Two of these hold the ends of a hand-turned lead screw above a sliding arm. Datum: the screw's axis, horizontal; x is sideways, z up.

- The floor is at z −38. It has 4.5 mm holes for screws from below at x −32.5 and −23.5, in line with the middle of the stand.
- The arm slides underneath between x −18 and 18, up to z −13, and must never touch.
- The screw turns in a flanged sintered bush, 10 mm outside, 4 mm of it below the flange. One stand has its flange on the front face, the other on the back; both should be the same piece.
- The slide's nut runs against the flange at the end of travel, with about 0.5 kN along the screw when the knob is forced.

Dry, dusty housing; 600 a year.

The floor beside the arm is the only place to stand, so the piece is a bracket: a leg 18 mm wide at x −37 to −19, and a head that reaches over the arm to the screw. That leaves 1 mm beside the arm and 4 mm above it.

Run against the stop, 0.5 kN at 38 mm height bends the leg with 19 N m. At 18 × 10 mm that makes 63 MPa, and the sideways offset adds some twist, so 6061 has margin at 10 mm thickness.

The bush hole goes right through with a lead-in at both faces, so one piece serves both ends of the screw. Two M4 threads, 11 mm deep, enter the foot. The outline is one profile milled from plate with 3.5 mm radii, then drilled, tumbled and anodised.

The model, in CadQuery:

```python
"""Screw stand. Origin on the screw's axis; it reaches over the arm."""

import cadquery as cq

PITCH = {3: 0.5, 4: 0.7, 5: 0.8, 6: 1, 8: 1.25, 10: 2, 20: 1}  # ISO 261 coarse, and M20 x 1; 10 is the lead screws' Tr10 x 2, with vee flanks
TAP_DRILL = {3: 2.5, 4: 3.3, 5: 4.2, 6: 5, 8: 6.8, 10: 8, 20: 19}
LEAD_IN = 0.4  # chamfer on bores and shaft ends
BUSH6 = (6, 10, 14, 6)
BOTTOM = 77
BASE_T = 12
DECK = BOTTOM + BASE_T
CROSS_Z = 127
STAND_T, STAND_LEG, STAND_HEAD, STAND_SCREWS = 10, (-37, -19), 10, (-32.5, -23.5)


def tapped(body, plane, points, m, depth):
    """Blind tapped holes, going in along the plane's normal."""
    return (
        body.copyWorkplane(cq.Workplane(plane))
        .pushPoints(points)
        .circle(m / 2)
        .cutBlind(depth)
        .pushPoints(points)
        .circle(TAP_DRILL[m] / 2)
        .cutBlind(depth + 3 * PITCH[m])
    )


foot, (left, right) = DECK - CROSS_Z, STAND_LEG
stand = (
    cq.Workplane("XZ")
    .polyline([(left, foot), (right, foot), (right, -STAND_HEAD + 1), (STAND_HEAD, -STAND_HEAD + 1), (STAND_HEAD, STAND_HEAD), (left, STAND_HEAD)])
    .close()
    .extrude(STAND_T / 2, both=True)
    .edges("|Y and (not <Z)")
    .fillet(3.5)
)

# bush seat, with a lead-in at both ends
stand = (
    stand.faces("<Y")
    .workplane(origin=(0, 0, 0))
    .hole(BUSH6[1])
    .edges("%CIRCLE")
    .edges(cq.selectors.RadiusNthSelector(-1))
    .chamfer(LEAD_IN)
)

stand = tapped(stand, cq.Plane.named("XY", origin=(0, 0, foot)), [(x, 0) for x in STAND_SCREWS], 4, 11)

result = stand
```
